- Job: takes the drive from a tiny solar motor to a crown gear in a toy.
- Motor shaft: plain steel, 1 mm in diameter, 5 mm long from the motor's front face. A nose of 2.5 mm diameter covers its first 0.5 mm.
- Crown gear: 34 teeth, module 0.5. Its axis crosses the shaft's at a right angle, 12 mm from the motor's face.
- Crown teeth: they lie 2.7 to 3.8 mm from the motor's face. Their tips stand 2.05 to 2.2 mm from the shaft's axis and their floor 3.3 mm. They are shaped for a 20-degree involute tooth 0.9 mm thick on a 5 mm pitch circle.
- Ratio: 3.4 to 1.
- Duty: 10,000 rpm at 0.05 mN m, 0.09 when stalled; dry, little or no grease.
- It is pressed on once at the bench and must not slip. 150,000 a year.

A ratio of 3.4 against 34 teeth means 10 teeth. The load is tiny: 0.09 mN m on a 2.5 mm radius is 0.04 N. Quiet running and grip on the shaft therefore decide the design, not strength. I mould it in acetal, which runs well with little grease.

Ten teeth at 20 degrees would be undercut, so the profile is shifted out by 0.3 module. This thickens the roots and gives the 0.9 mm tooth. The tip diameter is 6.3 mm, which leaves 0.15 mm to the crown's floor.

A round bore this small can't be moulded closely enough for a sure press fit. The bore is a hexagon 0.9 mm across flats instead. The shaft bites into six flats and just clears the corners, which are 1.04 mm across, so it displaces about 40% less plastic than in a round 0.9 mm bore. A small cone at one end guides the shaft in. The pinion is 3.2 mm long, so it covers the crown's teeth with room at both ends and stays clear of the motor's nose.

The model, in build123d:

```python
"""Motor pinion, along +z. The end with the cone lies on z = 0 and faces the motor, 1.8 mm from the motor's front face."""

import math
from build123d import *

MODULE, PRESSURE_ANGLE, BACKLASH = 0.5, 20, 0.1
SHIFT = 0.3  # profile shift: plus on the pinions, minus on the wheels
MOTOR_TEETH = 10
PINION_TEETH = 10
PINION_ADDENDUM, WHEEL_ADDENDUM, TIP_CLEARANCE = 0.65, 0.5, 0.2
GEAR_LEAD_IN = 0.15
MOTOR_PINION_L, MOTOR_PINION_BITE = 3.2, 0.1  # so small a moulded bore holds 0.045 either way, so half the bite always stays
MOTOR_SHAFT_D = 1


def polar(radius, angle, centre=(0, 0)):
    return (centre[0] + radius * math.cos(math.radians(angle)), centre[1] + radius * math.sin(math.radians(angle)))


UP = (Align.CENTER, Align.CENTER, Align.MIN)


def involute(angle):
    return math.tan(angle) - angle


def tooth_half_angle(teeth, shift, radius, backlash):
    """Half the angle that an involute tooth takes up at a radius."""
    pitch_r, alpha = MODULE * teeth / 2, math.radians(PRESSURE_ANGLE)
    thickness = MODULE * (math.pi / 2 + 2 * shift * math.tan(alpha)) - backlash
    return thickness / (2 * pitch_r) + involute(alpha) - involute(math.acos(min(1, pitch_r * math.cos(alpha) / radius)))


def tip_radius(teeth):
    return MODULE * teeth / 2 + (PINION_ADDENDUM if teeth <= PINION_TEETH else WHEEL_ADDENDUM)


def gear_outline(teeth):
    """Involute teeth, the first on +x. Pinions are shifted out; wheels are shifted in and take the backlash."""
    shift, backlash = (SHIFT, 0) if teeth <= PINION_TEETH else (-SHIFT, BACKLASH)
    pitch_r, tip_r = MODULE * teeth / 2, tip_radius(teeth)
    root_r = tip_r - PINION_ADDENDUM - WHEEL_ADDENDUM - TIP_CLEARANCE
    start_r = max(root_r, pitch_r * math.cos(math.radians(PRESSURE_ANGLE)))
    radii = [start_r, (start_r + tip_r) / 2, tip_r]
    halves = [math.degrees(tooth_half_angle(teeth, shift, r, backlash)) for r in radii]
    with BuildSketch(mode=Mode.PRIVATE) as tooth:
        with BuildLine():
            below, above = ([polar(r, way * half) for r, half in zip(radii, halves)] for way in (-1, 1))
            ThreePointArc(*below)
            Line(below[-1], above[-1])
            ThreePointArc(*above)
            Polyline(above[0], polar(root_r - 0.1, halves[0]), polar(root_r - 0.1, -halves[0]), below[0])
        make_face()
    with BuildSketch(mode=Mode.PRIVATE) as gear:
        Circle(root_r)
        with PolarLocations(0, teeth):
            add(tooth.sketch)
    return gear.sketch


with BuildPart() as pinion:
    extrude(gear_outline(MOTOR_TEETH), amount=MOTOR_PINION_L)
    # the shaft bites into the flats of a hexagon bore
    with BuildSketch():
        RegularPolygon((MOTOR_SHAFT_D - MOTOR_PINION_BITE) / 2, 6, major_radius=False)
    extrude(amount=MOTOR_PINION_L, mode=Mode.SUBTRACT)
    Cone(MOTOR_SHAFT_D / 2 + GEAR_LEAD_IN, MOTOR_SHAFT_D / 2 - GEAR_LEAD_IN, 2 * GEAR_LEAD_IN, align=UP, mode=Mode.SUBTRACT)

result = pinion.part
```
